A sliding rail on the right side plate of a drive tray; 200,000 a year, 5 to 60 °C. x is out from the plate's outer face, y rearward, z up from the tray's underside.
- Cage guide: 12.9 high, floor at x = 2.5; its upper lip begins behind y = 10, so the rail may stand higher ahead of that. The tray must not rattle up and down.
- Plate, 0.5 steel: countersunk 1.8 hole at y 4, z 7.5. Slots 1.8 × 2.6 at y 48.5 and 87.3, z 9.4, in dishes pressed 0.4 outward. The drive lies against its inner face.
- Steel tab, 2.6 wide, at y 81, z 9.9 to 10.4, out to x = 1.5.
- Screw heads, 5 wide and 1.1 proud, at y 10 and 86.6, z 3.8.
- Two bowed leaf springs to hold, centred at y 31 and 66, z 4.6: 0.2 × 2.4 × 30.9, flat feet 5 long, rear end a T 4 wide. Their front ends slide.
- An earthing spring ahead of y = 1.5, up to z = 12.4, with a tang 0.1 × 3.2 reaching back to y = 6.

PC-ABS V0 slides quietly on steel and can be heat-staked. The rail is 2 mm thick and 12.4 high, 0.25 clear each way in the guide. Near the front, a slit behind each edge frees a bow that stands 0.5 proud. Over the bows it measures 13.4, so the guide squeezes each by about 0.25. As a straight beam that is 12 × 0.25 × 1 / 17² = 1 % strain, and some will relax with time.

Only the front peg is fixed. Over 83 mm and 40 K the plastic outgrows the steel by about 0.18 mm, so the other two pegs slide, with heads sunk in the dishes clear of the drive.

Pockets 0.4 deep trap the leaf springs' feet against the plate, with 2 mm for the front foot to slide. Notches open downward clear the screw heads. All these recesses open across the rail, so a two-plate mould makes them. The rear end tapers to find the guide, and a thin prong reaches forward above the earthing spring.

The model, in FreeCAD:

```python
"""Right runner."""

import math

import FreeCAD as App
import Part
from FreeCAD import Vector

HEIGHT = 15
MID = HEIGHT / 2
SHEET, BEND_R = 0.5, 0.5
BEND_OUT = BEND_R + SHEET
LEDGE_END = 103.6
SEAT_Z = 0.8  # underside of the drive, which hangs on its screws
DRIVE_END = 100.6
SCREW_HOLES = [(DRIVE_END - back, SEAT_Z + 3) for back in (90.6, 14)]
STEP_Y = (6, 9)
LANCES = [(81, 10.9)]  # roots of the lanced tabs that stand in the runners' slots
LANCE_W = 2.6
RUNNER_T = 2
RUNNER_FOOT, RUNNER_TOP, RUNNER_HEAD = 0.6, 13, 14.6
RUNNER_START, RUNNER_END = 1.7, LEDGE_END
RUNNER_TAPER, RUNNER_LEAD, NOSE_L, NOSE_T = 8, 1.3, 2.5, 1.5  # lead-in at the rear end
PRONG_Y, PRONG_Z, PRONG_T = -5.4, 12.8, 1.1  # the right runner reaches forward over the side spring
BOW_Y, BOW_L, BOW_RISE, BOW_T, SLIT_L, SLIT_W = 24.5, 20, 0.5, 1, 17, 0.7
NOTCH_R = 3.1
FIXED_PEG, SLIDING_PEGS = (4, MID), [(48.5, 9.4), (87.3, 9.4)]
PEG_D, PEG_HEAD, PEG_SINK, PEG_SLIDE = 1.6, 2.5, 0.35, 0.4
DISH_L, DISH_W, DISH_H = 3.6, 2.8, 0.4
LEAF_T, LEAF_W, LEAF_Z, LEAF_YS, LEAF_SLOT, LEAF_SLIDE = 0.2, 2.4, 4.6, (31, 66), 26, 2
LEAF_ROOM = 0.4
ANCHOR_L, ANCHOR_W = 1.4, 4  # the rear foot ends in a T, the front one slides
LEAF_LEGS = [(5, -44, 0.8), (0.5, 88, 13.5), (0.5, -44, 0.8), (5, 0, 0)]
FOIL = 0.1
TANG_W, TANG_END = 3.2, 6  # the tang lies between plate and runner, on the front peg
PLAY = 0.15

RIGHT = Vector(1, 0, 0)


def lines(*points):
    """Edges through (y, z) points in the plane x = 0."""
    return Part.makePolygon([Vector(0, y, z) for y, z in points]).Edges


def arc(*points):
    """Arc through three (y, z) points in the plane x = 0."""
    return Part.Arc(*[Vector(0, y, z) for y, z in points]).toShape()


def plate(edges, depth):
    """Solid from a closed outline in the plane x = 0 to the right."""
    return Part.Face(Part.Wire(edges)).extrude(RIGHT * depth)


def block(y, z, length, width, depth):
    """Box centred on (y, z), from x = 0 to the right."""
    return Part.makeBox(depth, length, width, Vector(0, y - length / 2, z - width / 2))


def slot(y, z, length, width, depth):
    """Round-ended slot along y, centred on (y, z), from x = 0 to the right."""
    r, half = width / 2, (length - width) / 2
    return plate(
        lines((y - half, z - r), (y + half, z - r))
        + [arc((y + half, z - r), (y + half + r, z), (y + half, z + r))]
        + lines((y + half, z + r), (y - half, z + r))
        + [arc((y - half, z + r), (y - half - r, z), (y - half, z - r))],
        depth,
    )


def strip_length(thickness, legs):
    """Length that a bent strip spans in the direction in which it starts."""
    length, heading = 0, 0
    for flat, angle, radius in legs:
        turned = heading + math.radians(angle)
        length += flat * math.cos(heading)
        length += (radius + thickness / 2) * abs(math.sin(turned) - math.sin(heading))
        heading = turned
    return length


LEAF_HALF = strip_length(LEAF_T, LEAF_LEGS) / 2


def slit(edge, sign):
    """Curved slit that frees a runner's sprung bow."""
    level, sag = edge + sign * (BOW_RISE - BOW_T - SLIT_W / 2), BOW_RISE * (SLIT_L / BOW_L) ** 2
    radius = ((SLIT_L / 2) ** 2 + sag**2) / (2 * sag)
    half = math.asin(SLIT_L / 2 / radius)
    outer, inner = radius + SLIT_W / 2, radius - SLIT_W / 2
    tip_r, tip = math.hypot(radius, SLIT_W / 2), half + math.atan2(SLIT_W / 2, radius)

    def at(r, angle):
        return BOW_Y + r * math.sin(angle), level + sign * (r * math.cos(angle) - radius)

    return plate(
        [
            arc(at(outer, -half), at(outer, 0), at(outer, half)),
            arc(at(outer, half), at(tip_r, tip), at(inner, half)),
            arc(at(inner, half), at(inner, 0), at(inner, -half)),
            arc(at(inner, -half), at(tip_r, -tip), at(outer, -half)),
        ],
        RUNNER_T,
    )


start, end, taper = RUNNER_START, RUNNER_END, RUNNER_TAPER
bow_start, bow_end = BOW_Y - BOW_L / 2, BOW_Y + BOW_L / 2

# rail with its prong and the bows that take up the play in the cage's guides
runner = plate(
    lines((start, RUNNER_FOOT), (bow_start, RUNNER_FOOT))
    + [arc((bow_start, RUNNER_FOOT), (BOW_Y, RUNNER_FOOT - BOW_RISE), (bow_end, RUNNER_FOOT))]
    + lines(
        (bow_end, RUNNER_FOOT),
        (end - taper, RUNNER_FOOT),
        (end, RUNNER_FOOT + RUNNER_LEAD / 2),
        (end, RUNNER_TOP - RUNNER_LEAD),
        (end - taper, RUNNER_TOP),
        (bow_end, RUNNER_TOP),
    )
    + [arc((bow_end, RUNNER_TOP), (BOW_Y, RUNNER_TOP + BOW_RISE), (bow_start, RUNNER_TOP))]
    + lines(
        (bow_start, RUNNER_TOP),
        (STEP_Y[1] + 1, RUNNER_TOP),
        (STEP_Y[0], RUNNER_HEAD),
        (PRONG_Y, RUNNER_HEAD),
        (PRONG_Y, PRONG_Z),
        (start, PRONG_Z),
        (start, RUNNER_FOOT),
    ),
    RUNNER_T,
)
for edge, sign in ((RUNNER_TOP, 1), (RUNNER_FOOT, -1)):
    runner = runner.cut(slit(edge, sign))

# room for the heads of the drive screws
for y, z in SCREW_HOLES:
    notch = slot(y, z - NOTCH_R, 4 * NOTCH_R, 2 * NOTCH_R, RUNNER_T)
    notch.rotate(Vector(0, y, z - NOTCH_R), RIGHT, 90)
    runner = runner.cut(notch)
for y, z in LANCES:
    runner = runner.cut(
        block(y, z - BEND_OUT / 2, LANCE_W + 2 * PEG_SLIDE, BEND_OUT + 2 * PLAY, RUNNER_T)
    )
for y in LEAF_YS:
    runner = runner.cut(block(y, LEAF_Z, LEAF_SLOT, LEAF_W + 2 * PLAY, RUNNER_T))

# lead-in
nose = Part.makePolygon(
    [
        Vector(RUNNER_T, end - NOSE_L, 0),
        Vector(RUNNER_T, end, 0),
        Vector(NOSE_T, end, 0),
        Vector(RUNNER_T, end - NOSE_L, 0),
    ]
)
runner = runner.cut(Part.Face(nose).extrude(Vector(0, 0, HEIGHT)))
# the prong is thinner than the rail
relief = Part.makePolygon(
    [
        Vector(PRONG_T, PRONG_Y, 0),
        Vector(RUNNER_T, PRONG_Y, 0),
        Vector(RUNNER_T, start, 0),
        Vector(PRONG_T, start - PRONG_T, 0),
        Vector(PRONG_T, PRONG_Y, 0),
    ]
)
runner = runner.cut(Part.Face(relief).extrude(Vector(0, 0, HEIGHT)))

# pockets for the feet of the leaf springs
for y in LEAF_YS:
    runner = runner.cut(
        block(y - LEAF_SLIDE / 2, LEAF_Z, 2 * LEAF_HALF + LEAF_SLIDE, LEAF_W + 2 * PLAY, LEAF_ROOM)
    )
    runner = runner.cut(
        block(
            y + LEAF_HALF - ANCHOR_L / 2,
            LEAF_Z,
            ANCHOR_L + 2 * PLAY,
            ANCHOR_W + 2 * PLAY,
            LEAF_ROOM,
        )
    )
runner = runner.cut(
    block((start + TANG_END + PLAY) / 2, MID, TANG_END + PLAY - start, TANG_W + 2 * PLAY, FOIL)
)

# pegs: the front one is melted into a countersink, the others get flat heads in the dishes
for y, z in SLIDING_PEGS:
    runner = runner.cut(
        slot(y, z, DISH_L + 2 * (DISH_H + PEG_SLIDE), DISH_W + 2 * (DISH_H + PLAY), DISH_H)
    )
for y, z in [FIXED_PEG] + SLIDING_PEGS:
    base = Vector(-SHEET, y, z)
    if (y, z) == FIXED_PEG:
        head = Part.makeCone(PEG_HEAD / 2, PEG_HEAD / 2 - PEG_SINK, PEG_SINK, base, RIGHT)
    else:
        head = Part.makeCylinder(PEG_HEAD / 2, DISH_H, base, RIGHT)
    runner = runner.fuse(Part.makeCylinder(PEG_D / 2, SHEET + DISH_H, base, RIGHT))
    runner = runner.fuse(head)

result = runner.removeSplitter()
Part.show(result)
```
